Design the link that joins the shoulder joint of a 16 kg robot arm to its elbow joint. z runs along the link from the shoulder's axis.

- Shoulder socket: Ø135 H7, lip at z = 93, 17 deep toward −z, narrowing to Ø133 from 11.3 deep. 16 radial M5 screws pass its lip 7 mm in. Outside Ø150.
- Elbow socket: Ø108 H7, lip at z = 392, 15 deep toward +z, narrowing to Ø106 from 9.3 deep. 16 M4 screws, 6 mm in. Outside Ø120.
- Screws start 11.25° from a 3.1 mm key slot, which lies toward +x in both lips.
- A cable harness passes through.
- The folding wrist needs room: at most Ø110 from z = 140 to 370.
- Peak moment 459 N m at the shoulder, 204 N m at the elbow.
- IP54; 100 a year.

The link is wide at both ends and slim between. Turned from solid it would start as a Ø150 bar 331 mm long, almost 16 kg. I cast it in A356 in sand, round one long core, and turn only the spigots; the skin stays as cast.

The waist is Ø102 with a 5 mm wall, inside the room left for the wrist. Over the last 4° of the elbow's fold the wrist can still meet this link; the controller guards against that. Its section modulus is 35,200 mm³, so 459 N m gives 13 MPa. From there it flares to Ø150 and Ø120, flush with its neighbours, with rounded transitions.

The bore widens from Ø92 to Ø114 at the shoulder end, so the core follows the flare and the collar there is 18 mm thick instead of 29. The spigot walls are still 10.5 and 8 mm, enough to thread right through for the M5 and M4 screws. These threads open into the bore, so the screws are set in thread-locking compound, which also keeps water out.

Each spigot's last 6 mm are stepped down and carry an O-ring, which so passes the screw holes untouched. A 3 mm hole at each end takes the key pin.

The model, in CadQuery:

```python
"""Upper tube."""

import cadquery as cq

UPPER_ARM = 467
GAP = 0.5  # between two links at a band
SPIGOT_PLAY = 0.04
LOOSE_PLAY = 0.1
PIN_TIGHT = 0.02
LEAD_IN = 0.5
SOCKET_PAST_BAND = 3
TIP = 6
TIP_STEP = 1
KEY_PIN = 3
KEY_LENGTH = 8
KEY_PROUD = 3
KEY_AT = 3
GROOVE_WIDTH = 2
GROOVE_DEPTH = 1.15
GROOVE_AT = 1.5


class Module:
    """One joint size."""

    def __init__(s, radius, branch, band, socket, radial_screws):
        s.radius = radius
        s.branch = branch  # from the joint's axis to the branch's band
        s.band = band
        s.socket = socket
        s.radial_screws = radial_screws  # thread, how many, angle of the first
        s.depth = s.band + SOCKET_PAST_BAND
        s.lip_end = s.branch + s.band
        s.spigot = s.socket - SPIGOT_PLAY
        s.tip = s.socket - 2 * TIP_STEP - LOOSE_PLAY


LARGE = Module(radius=75, branch=79, band=14, socket=135, radial_screws=(5, 16, 11.25))
MEDIUM = Module(radius=60, branch=63, band=12, socket=108, radial_screws=(4, 16, 11.25))
UPPER_TUBE, UPPER_WALL, UPPER_MOUTH = 102, 5, 114
UPPER_FLARES = ((106, 131), (376, 384.5))  # along the arm, from the shoulder's axis


def section(*corners):
    """Half section about z through corners (r, z); a third number chamfers that corner, or rounds it if negative."""
    points = [corner[:2] for corner in corners]
    half = cq.Sketch().polygon([*points, points[0]])
    for r, z, size in (corner for corner in corners if len(corner) == 3):
        half = half.vertices(cq.selectors.NearestToPointSelector((r, z, 0)))
        half = half.chamfer(size) if size > 0 else half.fillet(-size)
        half = half.reset()
    return half


def grooved(r, tip, way):
    """Corners of a round's end with its O-ring groove, from the tip on; the tip points along way."""
    near, far = tip - way * GROOVE_AT, tip - way * (GROOVE_AT + GROOVE_WIDTH)
    return [(r, tip, LEAD_IN), (r, near), (r - GROOVE_DEPTH, near), (r - GROOVE_DEPTH, far), (r, far)]


def spigot(s, lip_z, way):
    """A spigot in the socket whose lip ends at lip_z."""
    ledge = lip_z + way * (s.depth - TIP)
    return [*grooved(s.tip / 2, lip_z + way * s.depth, way), (s.tip / 2, ledge), (s.spigot / 2, ledge, 0.3)]


def bores(d, depth, r, z, count=1, start=0):
    """Radial bores that go inward from radius r."""
    bore = cq.Solid.makeCylinder(d / 2, depth, cq.Vector(0, 0, 0), cq.Vector(-1, 0, 0))
    return (
        cq.Workplane("XY", origin=(0, 0, z))
        .polarArray(r, start, 360, count)
        .eachpoint(lambda loc: bore.moved(loc), True)
    )


def spigot_holes(tube, s, lip_z, way, wall):
    """Holes for the radial screws, through the wall, and the key pin's blind hole."""
    d, count, start = s.radial_screws
    return (
        tube
        .cut(bores(d, wall + 1, s.socket / 2, lip_z + way * s.band / 2, count, start))
        .cut(bores(KEY_PIN - PIN_TIGHT, KEY_LENGTH - KEY_PROUD + 1, s.socket / 2, lip_z + way * KEY_AT))
    )


UPPER_LIPS = (LARGE.lip_end, UPPER_ARM - MEDIUM.lip_end)


def upper_tube_section():
    (near, far), ((a, b), (c, d)) = UPPER_LIPS, UPPER_FLARES
    tube, inner, mouth = UPPER_TUBE / 2, UPPER_TUBE / 2 - UPPER_WALL, UPPER_MOUTH / 2
    return section(
        (mouth, near - LARGE.depth),
        *spigot(LARGE, near, -1),
        (LARGE.spigot / 2, near + GAP),
        (LARGE.radius, near + GAP),
        (LARGE.radius, a, -12),
        (tube, b, -16),
        (tube, c, -8),
        (MEDIUM.radius, d, -8),
        (MEDIUM.radius, far - GAP),
        (MEDIUM.spigot / 2, far - GAP),
        *spigot(MEDIUM, far, 1)[::-1],
        (inner, far + MEDIUM.depth),
        (inner, b - 5, -16),
        (mouth, a + 8, -8),
    )


def make_upper_tube():
    near, far = UPPER_LIPS
    tube = cq.Workplane("XZ").placeSketch(upper_tube_section()).revolve(360, (0, 0, 0), (0, 1, 0))
    tube = spigot_holes(tube, LARGE, near, -1, (LARGE.socket - UPPER_MOUTH) / 2)
    return spigot_holes(tube, MEDIUM, far, 1, (MEDIUM.socket - UPPER_TUBE) / 2 + UPPER_WALL)


result = make_upper_tube()
```
